- Top clamp of a two-bladed folding propeller on a drone.
- Datum: the rotor's axis.
- The hub below has three posts with level tops: a 16 mm one on the axis with a 13 mm bore, and two of 10 mm at 30 mm either side, each with an M4 thread.
- A blade root turns on each outer post. On it lies a rubber friction washer, 11 × 20 mm, which the plate must hold squeezed with 200 N, at most 340 N.
- It spins at up to 3,300 rpm, outdoors, and must not upset the balance.
- Blades are changed in the depot.
- Needed: 600 a year.

Because the three post tops are level, the clamp can be a plain flat plate: screwed down tight on the posts, it sets the washers' squeeze by itself. Nobody has to adjust a torque.

I cut it by laser from 2.5 mm 7075-T6, then tumble and anodise it. Its ends are 20 mm rounds, the same size as the washers, so the rubber is covered to its edge. Straight flanks join them to a 22 mm middle, and the overall length is 80 mm.

The washer pushes up about 2.8 mm outside the post. Even if all 340 N acted on one side, bending across the 15.7 mm left beside the screw hole would give 340 × 2.8 / 16.4 = 58 MPa, far below what 7075-T6 bears.

The screw holes are 4.3 mm. A 10 mm hole in the middle saves a little mass. The outline is symmetrical about the axis, so the plate is balanced in itself. But the screw holes let it sit 0.15 mm off the axis, and with its 10 g that makes 1.5 g·mm. So the rotor is balanced with the plate screwed down, and again in the depot whenever the plate has been off.

CAD program (CadQuery, mm):

```python
"""Hub plate."""

import math
import cadquery as cq

HUB_MIDDLE = 11
HUB_END = 10
BLADE_R = 30
PLATE_T = 2.5
SIDES = (1, -1)


def polar(r, angle):
    return r * math.cos(math.radians(angle)), r * math.sin(math.radians(angle))


def hub_outline(middle, end):
    slope = math.degrees(math.acos((middle - end) / BLADE_R))
    (x0, y0), (x1, y1) = polar(middle, slope), polar(end, slope)
    return (
        cq.Workplane("XY")
        .moveTo(x0, -y0)
        .lineTo(BLADE_R + x1, -y1)
        .threePointArc((BLADE_R + end, 0), (BLADE_R + x1, y1))
        .lineTo(x0, y0)
        .threePointArc((0, middle), (-x0, y0))
        .lineTo(-BLADE_R - x1, y1)
        .threePointArc((-BLADE_R - end, 0), (-BLADE_R - x1, -y1))
        .lineTo(-x0, -y0)
        .threePointArc((0, -middle), (x0, -y0))
        .close()
    )


plate = (
    hub_outline(HUB_MIDDLE, HUB_END)
    .pushPoints([(s * BLADE_R, 0) for s in SIDES])
    .circle(4.3 / 2)
    .pushPoints([(0, 0)])
    .circle(10 / 2)
    .extrude(PLATE_T)
)

result = plate
```
